The front cover of a robot's base is a rolled aluminium shell, 526 mm inside diameter and 203.8 degrees round, and this part keeps its top edge in shape and closes the gap between shell and deck. The deck lies 6 mm below the shell's top edge and carries a ring of foam tape, 445 mm inside and 457 outside, 5.5 mm high when free, which should be pressed to about 4 mm against wiping water. Equipment on the deck stands as far out as 205 mm from the axis, and the cover with this part must slide off forward past it; 200 are needed a year, with no load but the foam's push.

A flat ring sector does both jobs: in its own plane it is far stiffer than the shell's free edge. It is laser-cut from 2 mm 5052, the same family as the shell, so the two can be welded and painted together.

The thickness follows from the seal. With its top flush with the shell's edge, 6 - 2 leaves 4 mm for the foam.

The outside diameter is 525.6 mm, 0.2 mm a side less than the shell. The shell is strapped round the rim and tacked, and takes its roundness from a laser-cut edge. The bore of 444 mm covers the whole foam ring and passes the equipment with 17 mm to spare. The ends stop at the shell's own 203.8 degrees.

The part in OpenSCAD (millimetres):

```openscad
// Front rim. Origin on the base's axis at the rim's underside, 2 mm below the shell's top edge; the front looks toward -y.

$fn = 360;

FRONT = -90;
BASE_D = 530;
RIM_D = 444;
SKIN = 2;  // sheet of all shells
WELD_GAP = 0.2;  // a side; the shell is strapped round the rim and tacked
FRONT_ARC = 203.8;
outer = BASE_D - 2 * (SKIN + WELD_GAP);
inner = RIM_D;
height = SKIN;
middle = FRONT;
arc = FRONT_ARC;

rotate([0, 0, middle - arc / 2])
    rotate_extrude(angle = arc)
        translate([inner / 2, 0])
            square([(outer - inner) / 2, height]);
```
